Hand pliers should open by themselves after each squeeze. The spring that does this is hidden at their pivot.

- It surrounds a 5 mm pin, between cheeks 7 mm apart.
- It pushes the two handles apart from inside. On each lever the place to push is 22 to 23 mm along the lever's axis from the pin and about 17 mm out from it.
- The lever axes are 34° apart when open and in line when a snap is set. Squeezed empty, the tool closes 3° further.
- Wanted torque: 190 Nmm fully open, and never above 900 Nmm.
- Life: 5,000 strokes, indoors, lightly oiled.
- Yearly need: 200,000.

A torsion spring fits because the pin is already there to carry it. It is coiled from 1.5 mm EN 10270-1 DH wire on a 12 mm mean diameter, so its 10.5 mm bore clears the pin as it tightens.

The 7 mm gap limits the coil: 3.26 turns at 1.55 mm pitch plus one wire are 6.55 mm wide, and another turn wouldn't fit. Two straight legs of 25.5 mm reach the places to push.

With the legs' own bending the rate is about 6.4 Nmm per degree. The spring is wound for 30° of preload: free, its legs stand 118° apart, and fitted in the open tool, as the model shows it, 88°. It gives 192 Nmm open, where 190 Nmm is asked, and 410 Nmm at the snap. With 25° it would give only 160 Nmm open. The further 5° lift the peak stress, squeezed empty, from about 1,320 to 1,420 MPa. That is 68% of the wire's strength of about 2,080 MPa, within the usual 70%. Both life and feel need a test.

The model, in FreeCAD:

```python
"""Spring, drawn as fitted in the open tool; free, its legs stand 30° wider.

The origin is on the coil's axis. The pin's axis is at x = -2.75, as the legs draw the coil against the pin.
"""

import math

import FreeCAD as App
import Part
from FreeCAD import Vector

SWING = 34  # degrees from fully open until a snap is set
WIRE, COIL_D, COIL_PITCH, COIL_TURNS = 1.5, 12, 1.55, 3
LEG, LEG_SLOPES = 25.5, (27.5, 26.2)  # the legs' slopes to the axes of their levers, fully open
LEG_SPREAD = SWING + sum(LEG_SLOPES)
COIL_WRAP = 360 * COIL_TURNS + 180 - LEG_SPREAD
COIL_H = COIL_PITCH * COIL_WRAP / 360


def spring_path():
    """The coil stands on z = 0 about Z, and a leg leaves each end, to either side of +X."""
    coil = Part.makeHelix(COIL_PITCH, COIL_H, COIL_D / 2)
    coil.rotate(Vector(0, 0, 0), Vector(0, 0, 1), 90 + LEG_SPREAD / 2)
    half = math.radians(LEG_SPREAD / 2)
    tips = [Vector(LEG * math.cos(half), side * LEG * math.sin(half), 0) for side in (1, -1)]
    return coil, tips


coil, legs = spring_path()
profile = Part.Wire(Part.makeCircle(WIRE / 2, coil.Vertexes[0].Point, legs[0]))
part = coil.makePipeShell([profile], True, True)  # solid, Frenet
faces = sorted(part.Faces, key=lambda face: face.CenterOfMass.z)
ends = [faces[0], faces[-1]]
part = part.multiFuse([face.extrude(tip) for face, tip in zip(ends, legs)])

result = part
Part.show(result)
```
